Turned by hand, this needle meters room air into a vacuum line and must keep its setting on a running, vibrating pump. Depths are from the front face of the valve body: an 8 mm mouth to 3.2 mm, a 7 mm bore to 9.5, an M6 × 0.5 thread to 15.5, a 5.5 mm bore to 20.5, and there the sharp edge of a 4 mm air jet. A 2 mm pin crosses the mouth, centred 2 mm deep and 3.1 mm off the axis, and must keep the needle from being unscrewed. An O-ring of 4.5 × 1.5 mm seals the 7 mm bore. The needle should go from shut to fully open in five turns; the line is up to 85 kPa below the room. 3,000 a year.

It is one turned piece of brass, nickel plated, with a 10 mm knob at the front.

Five turns of 0.5 mm pitch give 2.5 mm of lift. The nose is a cone that narrows from 4.6 to 1.6 mm over 2.5 mm. It shuts on the edge of the jet and draws clear of it at full lift, so the flow changes over most of the travel.

The O-ring sits in a groove of 4.4 mm root, 2 mm wide. In the 7 mm bore that leaves 1.3 mm for a 1.5 mm ring, a squeeze of 13%, which seals and also brakes the screw.

A 4 mm neck passes the pin with 0.1 mm to spare. It ends 5.5 mm deep at a 6.9 mm collar, which meets the pin after exactly 2.5 mm. At that point 2.6 mm of thread, about five turns, is still engaged. A relief behind the thread gives the tool room to run out.

CAD program (CadQuery, mm):

```python
"""Valve needle."""

import cadquery as cq

VALVE_BORE = 7
VALVE_BORE_L = 9.5
VALVE_THREAD = 15.5
VALVE_SEAT = 20.5
SEAL_AT = 7.25
VALVE_LIFT = 2.5
NEEDLE_D = 6
NEEDLE_NECK = 4
NEEDLE_THREAD = VALVE_THREAD - 0.5
PIN_D = 2
PIN_AT = 2
PISTON_AT = PIN_AT + PIN_D / 2 + VALVE_LIFT


def ring(inner, outer, length):
    return cq.Workplane("XY").circle(outer / 2).circle(inner / 2).extrude(length)


NEEDLE = [(0.8, -VALVE_SEAT - 2), (2.3, 0.5 - VALVE_SEAT), (2.3, -NEEDLE_THREAD), (2.6, -NEEDLE_THREAD), (NEEDLE_D / 2, 0.4 - NEEDLE_THREAD),
          (NEEDLE_D / 2, 0.5 - VALVE_BORE_L), (VALVE_BORE / 2 - 0.05, 0.5 - VALVE_BORE_L), (VALVE_BORE / 2 - 0.05, 2), (4.5, 2), (5, 2.5), (5, 7.5), (4, 8.5)]
NEEDLE_GROOVES = [(5.2, -0.7 - VALVE_BORE_L, 1.2), (4.4, -SEAL_AT - 1, 2), (NEEDLE_NECK, -PISTON_AT, PISTON_AT)]

result = (
    cq.Workplane("XZ")
    .polyline([(0, NEEDLE[0][1]), *NEEDLE, (0, NEEDLE[-1][1])])
    .close()
    .revolve(360, (0, 0, 0), (0, 1, 0))
)
for root, start, width in NEEDLE_GROOVES:
    result = result.cut(ring(root, VALVE_BORE, width).translate((0, 0, start)))
```
